Inside each cell of a small 12 V lead-acid starter battery, three of these frames hold the positive paste and carry its current, together 50 A during a start, at no more than 3 A/mm² where it enters the strap. Measured from the middle of the frame's lower edge, the folded separator mat is 61 mm wide and reaches 53.9 mm up, and must overhang the frame by at least 1.5 mm at the sides and top. A strap, 10 mm wide and centred 7 mm to one side, is cast on with its underside at 55 mm and must grip 2 mm of metal. The case's ribs press the plate at 9.33 mm pitch, one of them in the middle, and the finished plate is 1.8 mm thick with paste on both faces. The yearly need is 5.4 million.

At 5.4 million a year a progressive die is the natural choice, so the frame is flat strip, 1 mm thick, with no wire narrower than that. A 58 x 52 mm outline leaves the mat 1.5 mm over at each side and 1.9 mm at the top.

Thirty-six windows of 8.3 x 7.2 mm hold the paste, and their 0.5 mm corner radii spare the punches. The upright wires fall on the 9.33 mm rib pitch, so the ribs press on metal. The top bar is 2.5 mm wide against 1.5 mm for the rest of the frame, since current from the far side gathers there on its way to the tab.

The tab is 7 mm wide, centred 7 mm off the middle, and rises to 57 mm, 2 mm into the strap. It carries 17 A / 7 mm² = 2.4 A/mm².

The listed strip is tinned copper. That serves for shape and fit only: a live positive plate needs lead-calcium-tin, as copper dissolves in the acid.

CAD program (CadQuery, mm):

```python
"""Positive grid."""

import cadquery as cq

WALL = 2
PLATE_W, PLATE_H, PLATE_R = 58, 52, 1.5
POS_GRID_T = 1
COLUMNS, ROWS, WIRE, FRAME, TOP_BAR, WINDOW_R = 6, 6, 1, 1.5, 2.5, 0.5
WINDOW_W = (PLATE_W - 2 * FRAME + WIRE) / COLUMNS - WIRE
WINDOW_H = (PLATE_H - FRAME - TOP_BAR + WIRE) / ROWS - WIRE
WINDOWS = {(i, j): ((i - (COLUMNS - 1) / 2) * (WINDOW_W + WIRE), FRAME + WINDOW_H / 2 + j * (WINDOW_H + WIRE))
           for i in range(COLUMNS) for j in range(ROWS)}
TAB_W, TAB_TOP, ROW_Y = 7, 60, 7  # tabs and straps lie in two rows
MAT_T = 1
POS_Z = WALL + MAT_T


def grid(thickness, foot_z):
    base = cq.Workplane("XY", origin=(0, 0, -thickness / 2))
    plate = base.center(0, PLATE_H / 2).rect(PLATE_W, PLATE_H).extrude(thickness).edges("|Z").fillet(PLATE_R)
    tab = base.center(ROW_Y, PLATE_H).rect(TAB_W, 2 * (TAB_TOP - foot_z - PLATE_H)).extrude(thickness)
    windows = (
        base.pushPoints(list(WINDOWS.values()))
        .rect(WINDOW_W, WINDOW_H)
        .extrude(thickness)
        .edges("|Z")
        .fillet(WINDOW_R)
    )
    tab_corners = cq.selectors.BoxSelector(
        (ROW_Y - TAB_W, 0, -thickness), (ROW_Y + TAB_W, TAB_TOP, thickness)
    )
    return plate.union(tab).edges("|Z").edges(tab_corners).fillet(WINDOW_R).cut(windows)


result = grid(POS_GRID_T, POS_Z)
```
